Job: top, front and rear of a fan case, 380 mm square and 100 mm high, which also presses on a filter's gasket. Datum: case centre, underside.

Gasket: 340 mm square inside, 364 outside, pushing up on the underside with 0.6 N/mm.
End walls: 4.2 mm holes at x ±182; on top at y 0, ±115, ±170, at front and rear at z 12, 78. Their 45° sealing ledges meet yours through sealant gunned in as a paste, 1.5 mm wide along x.
Motor brackets, front and rear: 4.2 mm holes at x 0, ±45 (z 11) and ±22.5 (z 20).
Top: air inlet of radius 73, M4 screws on a 152 mm square.
Front, at x 129, z 50: control body 45 x 67, press-in M4 nuts (5.4 mm holes) 60.3 apart.
Rear, at x 135, z 50: mains inlet 27 x 31, press-in M3 nuts (4.2 mm holes) 40 apart; M4 earth stud at x 80, z 59.

Wiped with isopropanol, no coating. Keep it under 2 kg. 2,000 a year.

Folding top, front and rear from one blank leaves joints between walls only at the two ends. Four bends make a wide U whose lower edges turn inward by 20 mm, as far as the gasket's inner edge.

In 304 at 1 mm the blank, about 613 x 380 mm, weighs 0.613 × 0.38 × 7.9 = 1.8 kg before its holes and about 1.7 kg after; 1.2 mm would use up the whole 2 kg. The ledge stands it: 0.6 N/mm acts 13.5 mm from the wall's middle, which gives 49 MPa. The steel stays bare, so nothing can flake.

The laser cuts every opening in the flat, so the many positions need no tooling. The inlet hole is 146 mm across. The control's cut-out is 46 x 68 mm, 0.5 mm free all round, and the mains inlet's is 0.2 mm free. Bends have a 1 mm inside radius.

The ledges' ends are mitred and set back by 1.5 mm along x, because sealant needs a gap to fill; a tight joint would leave a leak over the gasket.

The model, in build123d:

```python
"""Cover."""

from math import radians, tan
from build123d import *

SIDE = 380
CASE_H = 100
HALF = SIDE / 2
SHEET = 1
BEND = 2 * SHEET
LEDGE = 20
SEAL_GAP = 1.5
RIVET_HOLE = 4.2
RIVET_EDGE = 8
RIVET_X = HALF - RIVET_EDGE
TOP_RIVETS = (-170, -115, 0, 115, 170)
CASE_RIVETS = (12, 78)
GUARD_SCREWS = 152
INTAKE_R = 73
BRIDGE_RIVETS = [(22.5 * i, 20 if i % 2 else 11) for i in range(-2, 3)]
CONTROL_X = 129
CONTROL_Z = 50
BOX_SCREWS = 60.3
BOX_W = 45
BOX_L = 67
INLET_X = 135
INLET_Z = 50
INLET_W = 27
INLET_H = 31
INLET_SCREWS = 40
EARTH_X, EARTH_Z = 80, 59
M4_CLEAR = 4.5
M4_CLINCH = 5.4
M3_CLINCH = 4.2
BOTH = (1, -1)


def bent(*corners, t=SHEET, inside=None):
    """Section of even thickness whose outside runs anticlockwise through the corners."""
    start, *points = map(Vector, corners)
    with BuildSketch() as section:
        with BuildLine():
            for corner, after in zip(points, points[1:]):
                way_in, way_out = (corner - start).normalized(), (after - corner).normalized()
                setback = ((inside or t) + t) * tan(radians(way_in.get_angle(way_out) / 2))
                flat = Line(start, corner - way_in * setback)
                start = corner + way_out * setback
                TangentArc(flat @ 1, start, tangent=way_in)
            Line(start, points[-1])
            offset(amount=t, side=Side.LEFT)
        make_face()
    return section.sketch


inner, fold = HALF - LEDGE, HALF - BEND
with BuildPart() as cover:
    with BuildSketch(Plane.YZ):
        add(bent((inner, 0), (HALF, 0), (HALF, CASE_H), (-HALF, CASE_H), (-HALF, 0), (-inner, 0)))
    extrude(amount=HALF, both=True)
    with BuildSketch():  # mitres of the gasket seat
        with PolarLocations(0, 2):
            Polygon((-SEAL_GAP, 0), (fold - SEAL_GAP, -fold), (HALF, -fold), (HALF, fold), (fold - SEAL_GAP, fold), align=None)
    extrude(amount=SHEET, mode=Mode.SUBTRACT)
    with BuildSketch(Plane.XY.offset(CASE_H)):
        Circle(INTAKE_R)
        with GridLocations(GUARD_SCREWS, GUARD_SCREWS, 2, 2):
            Circle(M4_CLEAR / 2)
        with Locations([(s * RIVET_X, y) for s in BOTH for y in TOP_RIVETS]):
            Circle(RIVET_HOLE / 2)
    extrude(amount=-SHEET, mode=Mode.SUBTRACT)
    with BuildSketch(Plane.XZ):  # rivets in the front wall, and the same in the rear wall
        with Locations([(s * RIVET_X, z) for s in BOTH for z in CASE_RIVETS] + BRIDGE_RIVETS):
            Circle(RIVET_HOLE / 2)
    extrude(amount=HALF, both=True, mode=Mode.SUBTRACT)
    with BuildSketch(Plane.XZ):  # front wall: speed control
        with Locations((CONTROL_X, CONTROL_Z)):
            RectangleRounded(BOX_W + 1, BOX_L + 1, 2)
            with GridLocations(BOX_SCREWS, 0, 2, 1):
                Circle(M4_CLINCH / 2)
    extrude(amount=HALF, mode=Mode.SUBTRACT)
    with BuildSketch(Plane.XZ):  # rear wall: mains inlet and earth stud
        with Locations((INLET_X, INLET_Z)):
            RectangleRounded(INLET_W + 0.4, INLET_H + 0.4, 2)
            with GridLocations(INLET_SCREWS, 0, 2, 1):
                Circle(M3_CLINCH / 2)
        with Locations((EARTH_X, EARTH_Z)):
            Circle(2)
    extrude(amount=-HALF, mode=Mode.SUBTRACT)

result = cover.part
```
